This nut turns the rotation of a left-hand Tr16x4 steel screw into 2500 N of push on the moving jaw of a band saw's vise; it is greased, works among dry chips, and is needed 2,000 times a year. Measured from the jaw's M8 holding screw and the bed's top, the lead screw's axis lies 26 mm down, the M8 screw ends 17 mm down, the bar pushes back up to 45 mm above, and the jaw's heel bears on the bed 18 mm behind. The bed's top is 14 mm thick with an 18 mm slot, which leaves 12 mm behind and 19 mm ahead of the M8 screw at the ends of travel, and under it there is room 46 mm wide, down to 48 mm below the bed's top, 17 mm behind and 29 mm ahead.

Pushing at the screw and resisting at the bar, 71 mm apart, makes a couple of 2500 x 71 = 178 N·m that lifts the front of the nut. I therefore carry its body forward as a nose, to 28 mm ahead of the M8 screw. Over the 46 mm to the jaw's heel the lifting force is 3.9 kN; if the body ended with its thread, at 14 mm, it would be 5.5 kN.

Grey iron runs well on greased steel, so the nut needs no bronze insert. It is sand cast, then milled, bored and threaded.

The tongue is 17.8 mm wide in the 18 mm slot and keeps the nut from turning. The shoulders run 0.15 mm below the bed's top plate. The threaded length is 28 mm, with a long cone at each end that leaves no feather on the first turn. About 19 mm of full thread remains, loaded to roughly 6 MPa. The nose is bored to 17 mm and clears the screw.

CAD program (CadQuery, mm):

```python
"""Vise nut. Hangs from the jaw through the bed's slot."""

from math import cos, radians, sin, tan
import cadquery as cq

DRAFT = 1.5
LEAN_STOCK = 2
BED_H = 48
BED_TOP = 14
BED_SLOT = 18
JAW_X = 240
OPENING = 113
SLIDER_BOLT = 29
NUT_HALF, NUT_NOSE, NUT_TONGUE, NUT_SHOULDER, NUT_TAP = 14, 28, (-12, 18), -BED_TOP - 0.15, 22  # its nose reaches under the jaw's face
SCREW_Z = 22
SCREW_D = 16
SCREW_LEAD = 4
NUT_BORE, NUT_ROOT, NUT_MOUTH, NUT_CONE = 12, 16.5, 17, 60  # the long cone leaves no feather on the thread's first turn
TRAPEZOID = (SCREW_LEAD, SCREW_D - SCREW_LEAD / 2, 15, 0.05)  # lead, pitch diameter, flank angle and play a flank
HAND_TURN = -18


def groove_width(d, lead, pitch_d, flank, play):
    """A thread's groove is this wide at its root diameter d."""
    return lead / 2 + 2 * play - abs(d - pitch_d) * tan(radians(flank))


def helical_groove(root, mouth, lead, pitch_d, flank, play, left=False):
    """One turn of a thread's groove between two diameters; it begins on the x axis."""
    narrow = groove_width(root, lead, pitch_d, flank, play) / 2
    wide = narrow + abs(mouth - root) / 2 * tan(radians(flank))
    helix = cq.Wire.makeHelix(lead, lead, pitch_d / 2, lefthand=left)
    return (
        cq.Workplane("XZ")
        .polyline([(root / 2, narrow), (mouth / 2, wide), (mouth / 2, -wide), (root / 2, -narrow)])
        .close()
        .sweep(cq.Workplane(obj=helix), isFrenet=True)
    )


def vise_nut_casting():
    parting, low = NUT_SHOULDER + LEAN_STOCK, SCREW_Z - BED_H - 15
    length = NUT_HALF + NUT_NOSE
    down = cq.Plane(origin=((NUT_NOSE - NUT_HALF) / 2, 0, parting), xDir=(1, 0, 0), normal=(0, 0, -1))
    block = (
        cq.Workplane(down)
        .placeSketch(cq.Sketch().rect(length, 32).vertices().fillet(2))
        .extrude(parting - low, taper=DRAFT)
    )
    section = (
        cq.Workplane("YZ", origin=(-NUT_HALF, 0, 0))
        .polyline([(-15.5, parting), (-14.5, low), (14.5, low), (15.5, parting)])
        .close()
        .extrude(length)
        .edges("|X")
        .edges("<Z")
        .fillet(14)
    )
    return block.intersect(section)


def vise_nut_blank():
    """Bored for its thread, and clear of the screw in its nose."""
    cone = (NUT_MOUTH - NUT_BORE) / 2 / tan(radians(NUT_CONE / 2))
    bore = (
        cq.Workplane("XY", origin=(0, 0, SCREW_Z - BED_H))
        .polyline([
            (-NUT_HALF, 0),
            (-NUT_HALF, NUT_MOUTH / 2),
            (-NUT_HALF + cone, NUT_BORE / 2),
            (NUT_HALF - cone, NUT_BORE / 2),
            (NUT_HALF, NUT_MOUTH / 2),
            (NUT_NOSE, NUT_MOUTH / 2),
            (NUT_NOSE, 0),
        ])
        .close()
        .revolve(360, (0, 0), (1, 0))
    )
    return vise_nut_casting().cut(bore)


# the shoulder is machined, and the tongue stands on it
stock = cq.Workplane("XY", origin=(0, 0, NUT_SHOULDER)).box(100, 60, 10, centered=(True, True, False))
tongue = (
    cq.Workplane("XY", origin=(sum(NUT_TONGUE) / 2, 0, NUT_SHOULDER))
    .rect(NUT_TONGUE[1] - NUT_TONGUE[0], BED_SLOT - 0.2)
    .extrude(-NUT_SHOULDER)
    .edges("|Z")
    .fillet(5)
)
nut = vise_nut_blank().cut(stock).union(tongue)

# the thread keeps step with the screw, whose turns are counted from a point 98 mm behind the M8 screw
screw_x = -(JAW_X - OPENING - SLIDER_BOLT)
middle = round(screw_x / SCREW_LEAD)
groove = helical_groove(NUT_ROOT, NUT_BORE - 1, *TRAPEZOID, left=True).val()
turns = [
    groove.moved(
        cq.Location(
            cq.Plane(
                origin=(screw_x - (k + 0.5) * SCREW_LEAD, 0, SCREW_Z - BED_H),
                xDir=(0, sin(radians(HAND_TURN)), -cos(radians(HAND_TURN))),
                normal=(-1, 0, 0),
            )
        )
    )
    for k in range(middle - 5, middle + 4)
]
nut = cq.Workplane(obj=nut.val().cut(*turns))

result = nut.cut(cq.Workplane("XY").circle(8 / 2).extrude(-NUT_TAP))
```
